- Pulls a small touch screen against the outside of a plastic panel, working from behind.
- The panel is 4 mm thick, with a cut-out 124 wide and 70 high. The screen's bezel covers the cut-out from the front.
- The screen's body reaches 28 mm behind the panel's front face. Datum: middle of the cut-out. Its back has M4 threads, 8 deep, at x = ±48, y = ±25.
- The panel can be pressed from behind only above and below the cut-out, where its back is flat out to y = ±39.8.
- Each pressing point needs up to 100 N, adjustable, because the panel's thickness varies.
- Two a product, one for each side of the screen: 300 a year. Indoors.

The panel can only be reached beyond the cut-out's edge at y = ±35, while the screen's threads lie at ±25. A straight bar bridges the two: 90 mm long, 16 wide and 4 thick, laid upright across the screen's back.

Two 4.5 mm holes, 50 apart, take the screws into the screen. Two tapped M4 holes, 76 apart, take long jack screws that press on the panel at ±38. Turning them draws the bezel tight, whatever the wall's thickness.

With 100 N on a jack screw the bar bends over 13 mm, or 1.3 N·m. At the clearance hole 11.5 mm of width remains, which gives 42 MPa in S235. A plastic bar would creep under this steady load. The 4 mm also hold nearly six turns of M4. Bars are laser cut, tapped in a jig and zinc plated.

CAD program (CadQuery, mm):

```python
"""Screen clamp. One is screwed to each side of the screen's back; the pair's four jack screws press on the panel from behind, above and below the cut-out, and draw the bezel onto it.

The origin is the middle of the bar's rear face, 48 mm beside the cut-out's middle and 32 mm behind the panel's front face; y runs up the panel, z to the front.
"""

import cadquery as cq

SIDES = (1, -1)  # the two holes of a pair, either way from the middle
CLEAR = {3: 3.4, 4: 4.5, 5: 5.5, 6: 6.6, 8: 9}  # clearance holes
SCREEN_SCREWS = 50
CLAMP_W = 16
CLAMP_L = 90
CLAMP_T = 4
JACK_SCREWS = 76


def pair(pitch):
    return [(0, s * pitch / 2) for s in SIDES]


CLAMP_HOLES, JACK_HOLES = [pair(pitch) for pitch in (SCREEN_SCREWS, JACK_SCREWS)]
width = CLAMP_W
length = CLAMP_L
corner = 4
thickness = CLAMP_T
holes = [(CLAMP_HOLES, CLEAR[4]), (JACK_HOLES, 4)]

plate = (
    cq.Workplane("XY")
    .box(width, length, thickness, centered=(True, True, False))
    .edges("|Z")
    .fillet(corner)
)
for places, d in holes:
    plate = plate.faces(">Z").workplane(origin=(0, 0, thickness)).pushPoints(places).hole(d)

result = plate
```
